This can holds the air spring of a bicycle rear shock. One end screws into a fixed head; a damper body slides in and out of the other.

Requirements, with X from the open nose where the body enters:
- Body: 28 mm, 35 mm stroke. The nose carries a wiper (foot 34.2 mm across, 1.8 wide), a split guide ring (30 mm outside, 2.3 wide) and a 2.62 mm X-ring.
- Air piston on the body: 37.7 mm. Its X-ring sits on a 33.4 mm groove floor, centred at X 21.8 extended and X 56.8 closed.
- A 2.5 mm rubber ring stops the piston's skirt, which ends at X 14 when extended.
- Air must pass the piston's seal briefly, about 4.5 mm into the stroke.
- Head: seat at X 71.5, M44 x 1 thread 5.1 mm deep, then a 42.2 mm sealing bore from X 78.5 to 82.2; O-ring 39.5 x 1.5.
- Pressure: 90 bar at full stroke.
- Room: 55 mm across.
- 20,000 a year, used in mud.

The piston fixes the bore at 38 mm, and 90 bar sets the wall. With 2 mm the hoop stress is 9 x 20 / 2 = 90 MPa, comfortable for 6061-T6. The shape is a long cup, so I have it impact extruded. Bore and grooves are then turned in one chucking, so that nose and bore run true, and the bore is polished to Ra 0.2 and hard anodised.

To let air past the seal I cut a spherical scoop, 0.6 mm deep, centred at X 26.3. The seal is squeezed by only 0.3 mm, so it lifts clear there. A raised band 43.4 mm across keeps 2.1 mm of wall behind the scoop.

The nose holds wiper, guide ring and seal in that order from outside, so dirt meets the wiper first. An inner shoulder at X 11.5 takes the rubber ring. The head end opens to 39 mm, wider than the relaxed piston seal, so the seal isn't cut as the can slides on.

CAD program (CadQuery, mm):

```python
"""Air can."""

import cadquery as cq

BODY_D = 28
AIR_BORE = 38
CAN_THREAD = (44, 1)
HEAD_X = 126
SEAL_BORE = 42.2
CAN_X, CAN_D, CAN_SHOULDER = 54.5, 42, 11.5
CAN_SEAT = HEAD_X - CAN_X
CAN_L = CAN_SEAT + 10.2
CAN_OUTSIDE = [(0, 34.8), (0.6, 36), (3.8, 36), (4.3, 37), (8.6, 37, 2.5), (11, CAN_D, 2.5), (23, CAN_D), (23.7, 43.4), (29, 43.4),
               (29.7, CAN_D), (67.7, CAN_D, 1.5), (68.7, 44), (69.9, 44, 0.7), (70.4, 46.8), (CAN_SEAT - 0.2, 47), (CAN_SEAT, 46.6)]
CAN_THREAD_END = CAN_SEAT + 5.3
CAN_SPIGOT = [(CAN_SEAT, CAN_THREAD[0]), (CAN_THREAD_END - 1, CAN_THREAD[0]), (CAN_THREAD_END, SEAL_BORE - 0.1),
              (CAN_L - 0.2, SEAL_BORE - 0.1), (CAN_L, 41.7)]
CAN_SEAL, CAN_RELIEF = (CAN_SEAT + 7.2, 2.1, 39.9), (CAN_SEAT, 1.2, 42.6)
WIPER_NECK, WIPER_GROOVE, GUIDE_GROOVE, NOSE_GROOVE = 33.2, (1, 1.8, 34.2), (3.7, 2.5, 30), (7.1, 3.3, 32.6)
WIPER_END = WIPER_GROOVE[0] + WIPER_GROOVE[1]
CAN_INSIDE = [(CAN_L, 39), (CAN_L - 1.3, AIR_BORE), (CAN_SHOULDER, AIR_BORE, 0.8), (CAN_SHOULDER, BODY_D + 0.3),
              (WIPER_END, BODY_D + 0.3)]
SCOOP_R, SCOOP_DEPTH = 10, 0.6  # deeper than the main seal's squeeze, so that air passes it
SCOOP_AT = (26.3, AIR_BORE / 2 + SCOOP_DEPTH - SCOOP_R, 0)


def outline(corners):
    """A face through corners (x, y) or (x, y, radius)."""
    points = [c[:2] for c in corners]
    face = cq.Sketch().polygon(points + points[:1])
    for x, y, radius in [c for c in corners if len(c) == 3]:
        face = face.vertices(cq.selectors.NearestToPointSelector((x, y, 0))).fillet(radius).reset()
    return face


def turn(corners):
    """Revolves corners (x, diameter[, radius]) about X."""
    face = outline([(x, d / 2, *r) for x, d, *r in corners])
    return cq.Workplane("XY").placeSketch(face).revolve(360, (0, 0, 0), (1, 0, 0))


def groove(x, width, d, to=60):
    """The cutter for a groove with its floor at d; to=0 cuts it in a bore."""
    ring = cq.Workplane("YZ", origin=(x, 0, 0)).circle(d / 2)
    if to:
        ring = ring.circle(to / 2)
    return ring.extrude(width)


can = turn(CAN_OUTSIDE + CAN_SPIGOT + CAN_INSIDE + [(WIPER_END, WIPER_NECK), (0, WIPER_NECK)])
for gland in (CAN_SEAL, CAN_RELIEF):
    can = can.cut(groove(*gland))
for gland in (WIPER_GROOVE, GUIDE_GROOVE, NOSE_GROOVE):
    can = can.cut(groove(*gland, to=0))
can = can.cut(cq.Workplane("XY", origin=SCOOP_AT).sphere(SCOOP_R))

result = can
```
